Needed: the lid of a pet toy's gear case, 100,000 a year, which closes on the other half at the middle plane after the works are laid in. From the point where the upright shaft crosses the wheel's axle, x forward and z up, that half's 5.4 mm screw bosses stand 0.8 mm past the plane at (-52, 13.2), (-36, -24.7) and (-25, 21.3); a 4 mm pin at (-54.5, -7.7) ends 20 mm from the plane and the 2.5 mm axle at 15 mm. A face-toothed wheel, meshing 15 to 17 mm above the axle, has its back 9 mm from the plane and is pushed outward with 2.5 N; the shaft's 5.2 mm upper bush lies at z 29.3 to 34.4, and a 6.6 mm hub on it, which must not rise more than 0.5 mm, ends at z 27.4. The body shell, 15 mm from the plane, offers 7.6 mm sockets opposite both pins, with 22 N at the rear one, and a 6 mm lever swings out at the back to a pedal. With the pedal up, the lever's inner arm must come to rest at (-17.5, -16.7). The lever's hub ends 12.6 mm from the plane and the wheel's 11 mm.

The lid locates everything that was laid in loose, so I make it a tray of ABS with 1.5 mm walls that draws straight off the plane.

Each pin ends in a blind bore, 0.15 mm over its size and 0.4 mm deeper than the pin. The outside of that bore is a 7.4 mm spigot for the shell's socket, so the 22 N passes from pin to body in one line.

A rib 1.5 mm thick stands 0.1 mm behind the wheel, right at the mesh. Without it the wheel could back or tilt away from the pinion under its 2.5 N.

On top a neck holds half the seat of the upper bush. Below it a shoulder stands 0.5 mm over the hub and keeps the shaft down. Three ears, 3 mm thick, have recesses 0.8 mm deep that drop over the other half's bosses and line up the halves. The lever passes through a window open to the plane, and its inner arm comes to rest on a rib.

CAD program (CadQuery, mm):

```python
"""Near case. The lid. Its shoulder over the hub on the shaft keeps the shaft down.
The origin lies 38 mm below the point where shaft and axle cross. The halves meet at y = 0, and the lid lies on the -y side."""

import math
import cadquery as cq

WALL = 2.0  # of the outer mouldings
THIN = 1.5  # of the inner mouldings
DRAFT, FINE_DRAFT = 1.0, 0.6  # on walls; on ribs, bosses and bores
PLAY, LEAD_IN = 0.2, 0.3
SCREW_CLEAR = 2.9
SCREW_BOSS = 5.4
MODULE = 1
PINION_TEETH = 10
SECTOR_TEETH = 100
SECTOR_CUT = 8
AXLE_Z, CENTRES_SLOPE = 38, 8
CENTRES = MODULE * (PINION_TEETH + SECTOR_TEETH) / 2
PIVOT_X, PIVOT_Z = -CENTRES * math.cos(math.radians(CENTRES_SLOPE)), AXLE_Z - CENTRES * math.sin(math.radians(CENTRES_SLOPE))
PIVOT_D, PIVOT_L, AXLE_D, AXLE_L, PIN_END_PLAY = 4, 40, 2.5, 30, 0.4  # ISO 2338 pins
FACE_RADII = (14.8, 15.9, 17)
FACE_ROOT_Y = 7.5
CROWN_FLOAT = 0.1
CROWN_HUB_Y = (-4.3, 11)
CROWN_HUB_D = 5.4
SHAFT_D = 3
SHAFT_END_PLAY = 0.5
BUSH_D = 5.2
BUSH_L = 5.1
BUSH_Z = (50.3, 72.4)
CUP_HUB_D = 6.6
CUP_TOP = 65.4
PEDAL_TILT, PEDAL_RANGE = 3, (-7, 8)
LEVER_BELLY = [(-75, 0.5), (-63, 0.5), (-54, -1.1), (-12, -2.5), (-4, -4.5), (4, -4.5)]
HUB_D = 8
HUB_Y = 12.6
SECTOR_RIM = 46
CASE_Y, CASE_TOP, CASE_REAR, CASE_FRONT, TOWER_X, CASE_EDGE = 14.8, 65.2, -64, 20.2, 14.7, 2.2
CASE_PLAN = [  # x, z, corner radius
    (CASE_REAR, 21, 5), (-10, 14, 12), (CASE_FRONT, 21, 16), (CASE_FRONT, 47, 14), (TOWER_X, 56, 4), (TOWER_X, CASE_TOP, 3),
    (-TOWER_X, CASE_TOP, 3), (-TOWER_X, 58, 3), (-50, 47, 10), (CASE_REAR, 44, 3),
]
CASE_EARS, EAR_D, EAR_T, EAR_PILOT = [(-52, 51.2), (-36, 13.3), (-25, 59.3)], 10.4, 3, 0.8
SPIGOT_D, BUSH_SEAT_D, BUSH_HOUSING_D = 7.4, BUSH_D + 0.05, 9.8
WINDOW_W, WINDOW_Z, STOP_AT, STOP_H = 7.4, (26, 40.4), 38, 5  # the lever's way out and its upper stop
UP, DOWN, NEAR, FAR = (0, 0, 1), (0, 0, -1), (0, -1, 0), (0, 1, 0)
PINS = [(PIVOT_X, PIVOT_Z, PIVOT_D, PIVOT_L), (0, AXLE_Z, AXLE_D, AXLE_L)]


def tan(degrees):
    return math.tan(math.radians(degrees))


def polar(r, degrees, centre=(0, 0)):
    return centre[0] + r * math.cos(math.radians(degrees)), centre[1] + r * math.sin(math.radians(degrees))


def turned(point, degrees, centre=(0, 0)):
    return polar(point[1], degrees + 90, polar(point[0], degrees, centre))


def post(base, way, length, d, draft=0.0):
    """A round boss or hole, d across at its base. Draft narrows it along the way."""
    base, way = cq.Vector(*base), cq.Vector(*way)
    if draft:
        return cq.Solid.makeCone(d / 2, d / 2 - length * tan(draft), length, base, way)
    return cq.Solid.makeCylinder(d / 2, length, base, way)


def bar(base, way, length, wide, high, draft=0.0):
    """A rib or slot along Y or Z, wide in X and high in the third axis at its base. Draft narrows it along the way."""
    less = 2 * length * tan(draft)
    return (
        cq.Workplane(cq.Plane(base, (1, 0, 0), way))
        .rect(wide, high)
        .workplane(offset=length)
        .rect(wide - less, high - less)
        .loft(ruled=True)
    )


def lead_in(base, way, d):
    """The chamfer at the mouth of a bore."""
    return post(base, way, 2 * LEAD_IN, d + 2 * LEAD_IN, 45)


def outline(corners, inset=0.0):
    """A face through corners (x, y, radius), drawn in by inset."""
    sketch = cq.Sketch().polygon([c[:2] for c in [*corners, corners[0]]])
    for x, y, radius in corners:
        sketch = sketch.reset().vertices(cq.selectors.NearestToPointSelector((x, y, 0))).fillet(radius)
    sketch = sketch.reset()
    if inset:
        wire = sketch.wires().val()
        sketch = cq.Sketch().face(wire.offset2D(-inset, "intersection")[0])
    return sketch


def sector_rim(part_of_arc):
    return polar(SECTOR_RIM + THIN, CENTRES_SLOPE + PEDAL_TILT + part_of_arc * (SECTOR_CUT - 0.6) * 360 / SECTOR_TEETH)


CASE_MID_Y = CASE_Y - THIN / 2  # inner features run to the middle of the side wall


def spigot_end(pin_length):
    return pin_length / 2 + PIN_END_PLAY + THIN


def case_tray(inset):
    return (
        cq.Workplane("XZ")
        .placeSketch(outline(CASE_PLAN, inset))
        .extrude(CASE_Y - inset, taper=DRAFT)
        .faces("<Y")
        .edges()
        .fillet(CASE_EDGE - inset)
    )


def case_openings(headroom):
    """The lever's window, the seat of the upper bush, and below it the room over the hub on the shaft."""
    window = bar((CASE_REAR, 0, sum(WINDOW_Z) / 2), NEAR, WINDOW_W / 2, 4 * WALL, WINDOW_Z[1] - WINDOW_Z[0], 2 * DRAFT)
    seat = post((0, 0, BUSH_Z[1] + 1), DOWN, BUSH_L + 1, BUSH_SEAT_D)
    over_cup = post((0, 0, CUP_TOP + headroom), DOWN, BUSH_L, CUP_HUB_D + 3 * PLAY)
    return [window, seat, over_cup, post((0, 0, CUP_TOP), UP, BUSH_L, SHAFT_D + 4 * PLAY)]


def stop_place():
    """Where the lever's inner arm rests on its rib while the pedal is up."""
    (x0, z0), (x1, z1) = LEVER_BELLY[-1], sector_rim(-0.5)
    on_lever = polar(STOP_AT - x0, math.degrees(math.atan2(z1 - z0, x1 - x0)), (x0, z0))
    return turned(on_lever, PEDAL_RANGE[0] - PEDAL_TILT, (PIVOT_X, PIVOT_Z))


neck = (
    cq.Workplane("XY", origin=(0, 0, CASE_TOP - THIN / 2))
    .moveTo(-BUSH_HOUSING_D / 2, 0)
    .threePointArc((0, -BUSH_HOUSING_D / 2), (BUSH_HOUSING_D / 2, 0))
    .close()
    .extrude(BUSH_Z[1] - CASE_TOP + THIN / 2)
)
ears = cq.Workplane("XZ").pushPoints(CASE_EARS).circle(EAR_D / 2).extrude(EAR_T, taper=DRAFT)
part = case_tray(0).union(ears).cut(case_tray(THIN)).union(neck)

x, z = stop_place()
part = part.union(bar((x - THIN / 2, 0, z - STOP_H / 2), NEAR, CASE_MID_Y, THIN, STOP_H, -FINE_DRAFT))

# each pin lies in a blind bore, whose outside is a spigot for the shell
for (x, z, d, length), end, boss in zip(PINS, (HUB_Y, CROWN_HUB_Y[1]), (HUB_D, CROWN_HUB_D)):
    spigot = cq.Workplane(obj=post((x, -CASE_MID_Y, z), NEAR, spigot_end(length) - CASE_MID_Y, SPIGOT_D, DRAFT))
    part = (
        part.union(spigot.faces("<Y").edges().chamfer(LEAD_IN))
        .union(post((x, -end - PLAY, z), NEAR, CASE_MID_Y - end - PLAY, boss, -DRAFT))
        .cut(post((x, -length / 2 - PIN_END_PLAY, z), FAR, length / 2, d + PLAY - 0.05, -FINE_DRAFT))
        .cut(lead_in((x, -end - PLAY, z), NEAR, d + 2 * PLAY))
    )

for opening in case_openings(SHAFT_END_PLAY):
    part = part.cut(opening)

# a rib right behind the crown's mesh keeps the wheel from backing or tilting out of it
back = FACE_ROOT_Y + THIN + CROWN_FLOAT
part = part.union(bar((0, -back, AXLE_Z + FACE_RADII[0]), NEAR, CASE_MID_Y - back, THIN, 2 * WALL, -FINE_DRAFT))

ear_holes = cq.Workplane("XZ").pushPoints(CASE_EARS)
part = part.cut(ear_holes.circle((SCREW_BOSS + PLAY) / 2).extrude(EAR_PILOT))
part = part.cut(cq.Workplane("XZ").pushPoints(CASE_EARS).circle(SCREW_CLEAR / 2).extrude(EAR_T))

result = part
```
